- Top of a small motor's rotor: it links magnet ring, shaft and propeller.
- Datum: motor's mounting face, z = 0.
- Steel ring, 16.2 mm outside and 14.7 mm bore, ends at z = 7.3 and is bonded on.
- Twelve magnets inside the ring, each 24 degrees wide, end at z = 6.8 and need even spacing.
- Standing coils reach z = 7.5, within 5.8 mm radius; they need cooling air.
- Their steel core, 13 mm across, stands still too and reaches z = 6.75.
- Shaft: 2.02 mm land up to z = 9.7.
- The propeller sits at z = 9.8 on a hub 8.6 mm across, driven by two M2 screws 5 mm apart that reach 2 mm in.
- 17 mN m, 2 N of thrust, about 53,000 rpm.
- Made 8,000 times a year.

At this speed the cap must be light and true to its axis, so it is turned and milled from aluminium 7075, which also holds short M2 threads.

Under the propeller the crown is 2 mm thick from z = 7.8, which clears the coils by 0.3 mm and gives the screws their full 2 mm. Each screw carries 17 / 5 = 3.4 N of drive. The 2.0 mm centre hole presses onto the shaft's land.

A spigot of 14.66 mm enters the steel ring by 1.3 mm, with 0.04 mm left for adhesive. Twelve pockets in it, each 24.5 degrees wide and 0.8 mm deep, take the magnets' ends and space them, so no separate jig is needed.

Six rounded windows between propeller seat and rim let air reach the copper. The two threads sit between windows, clear of them.

CAD program (CadQuery, mm):

```python
"""Bell cap."""

import math

import cadquery as cq

M2 = 2
GLUE = 0.04  # play of a bonded seat, on the diameter
POLES = 12
MAGNET_Z = 3.5
MAGNET_H = 3.3
BELL_D, FLUX_T, FLUX_Z, FLUX_H = 16.2, 0.75, 3.3, 4  # the ring's wall carries the magnets' flux
FLUX_BORE = BELL_D - 2 * FLUX_T
SPIGOT_Z, RECESS_D, RECESS_Z = 6, 13.5, 7.8
POCKET_Z, POCKET_ANGLE = MAGNET_Z + MAGNET_H, 24.5  # twelve pockets in the cap's spigot space the magnets
RIM_Z, SHOULDER, PROP_SEAT_R, MOTOR_H = 7.6, (6.9, 9), 4, 9.8
WINDOWS, WINDOW_IN, WINDOW_OUT, WINDOW_SPREAD, WINDOW_R = 6, 4.6, 5.9, 16, 0.6
LAND_D = 2
EDGE = 0.1  # lead-in on the motor's small parts
PROP_SCREWS = 5


def polar(radius, angle):
    """Point at a radius and an angle in degrees."""
    return radius * math.cos(math.radians(angle)), radius * math.sin(math.radians(angle))


def window_corners():
    """Centres of the three corners of a window, drawn about +x; the six are placed from 30 degrees on, every 60."""
    return [(WINDOW_IN, 0), polar(WINDOW_OUT, -WINDOW_SPREAD), polar(WINDOW_OUT, WINDOW_SPREAD)]


spigot, seam = (FLUX_BORE - GLUE) / 2, FLUX_Z + FLUX_H
cap = (
    cq.Workplane("XZ")
    .moveTo(BELL_D / 2, seam + EDGE)
    .lineTo(BELL_D / 2, RIM_Z)
    .tangentArcPoint(SHOULDER, relative=False)
    .lineTo(PROP_SEAT_R, MOTOR_H)
    .lineTo(LAND_D / 2, MOTOR_H)
    .lineTo(LAND_D / 2, RECESS_Z)
    .lineTo(RECESS_D / 2, RECESS_Z)
    .lineTo(RECESS_D / 2, SPIGOT_Z)
    .lineTo(spigot - EDGE, SPIGOT_Z)
    .lineTo(spigot, SPIGOT_Z + EDGE)
    .lineTo(spigot, seam)
    .lineTo(BELL_D / 2 - EDGE, seam)
    .close()
    .revolve(360, (0, 0, 0), (0, 1, 0))
)

base = cq.Workplane("XY", origin=(0, 0, SPIGOT_Z))
pocket = (
    base.polyline([polar(r, side * POCKET_ANGLE / 2) for r, side in ((WINDOW_OUT, -1), (BELL_D, -1), (BELL_D, 1), (WINDOW_OUT, 1))])
    .close()
    .extrude(POCKET_Z - SPIGOT_Z)
)
for i in range(POLES):
    cap = cap.cut(pocket.rotate((0, 0, 0), (0, 0, 1), i * 360 / POLES))

window = base.polyline(window_corners()).close().offset2D(WINDOW_R).extrude(MOTOR_H)
for i in range(WINDOWS):
    cap = cap.cut(window.rotate((0, 0, 0), (0, 0, 1), (i + 0.5) * 360 / WINDOWS))

screws = base.rarray(PROP_SCREWS, 1, 2, 1).circle(M2 / 2).extrude(MOTOR_H)
cap = cap.cut(screws)

result = cap
```
